- A link of a finger exoskeleton. It ties a finger sleeve to two rockers that swing in parallel.
- Datum: the sleeve's pivot. The other two pivots lie on one line from it, at 21.5 and 33.4 mm.
- All three are M3 screws with 3 mm plain shanks, fixed in the neighbours; this link turns on them.
- The neighbours' faces lie on one side of it, and nuts and heads on the other, 3.2 mm away.
- Two 5.5 mm screw heads lie in the link's own plane. With the finger straight their centres are 10.5 and 32.1 mm along the line and 6.03 mm beside it. The link must stop them there.
- Highest pivot load: 71 N in a normal grip, 212 N at stall.
- Four per product, 80 a year; dry indoor use.

The stop decides the width. The heads' near edges are 6.03 - 2.75 = 3.28 mm from the pivot line, so a straight bar 6.5 mm wide meets both when the finger is straight, with 0.03 mm to spare. No separate stop is needed.

A thickness of 3 mm leaves 0.2 mm of running room. At stall the shank presses the hole with 212 / (3 × 3) = 24 MPa. As a straight pull, the section beside a hole carries 212 / ((6.5 - 3.05) × 3) = 20 MPa.

PLA takes that along its layers, so the link is filament-printed flat. The three holes are reamed to 3.05 mm, which lets it turn on the shanks with little play. Round ends follow the outer pivots.

The model, in OpenSCAD:

```openscad
// Long coupler. Origin in the finger's knuckle: the datum, the sleeve's pivot, is FIN_LOW at (15, 11.5), and the pivot line slants from there to ROCKER_TOP.

$fn = 96;

PIVOT_HOLE = 3.05;
REACH = [20, -8];
ARM = [15, 11.5];
SPAN = [11, -4.4];
FOLLOWER_ROOT = REACH;
ROCKER_ROOT = REACH + SPAN;
FOLLOWER_KNEE = FOLLOWER_ROOT + ARM;
ROCKER_TOP = ROCKER_ROOT + ARM;
FIN_LOW = ARM;
LINK_T = 3;
COUPLER_W = 6.5;

module bar(a, b, width) {
    hull()
        discs(width, [a, b]);
}

module discs(d, centres) {
    for (c = centres)
        translate(c)
            circle(d = d);
}

linear_extrude(LINK_T)
    difference() {
        bar(FIN_LOW, ROCKER_TOP, COUPLER_W);
        discs(PIVOT_HOLE, [FIN_LOW, FOLLOWER_KNEE, ROCKER_TOP]);
    }
```
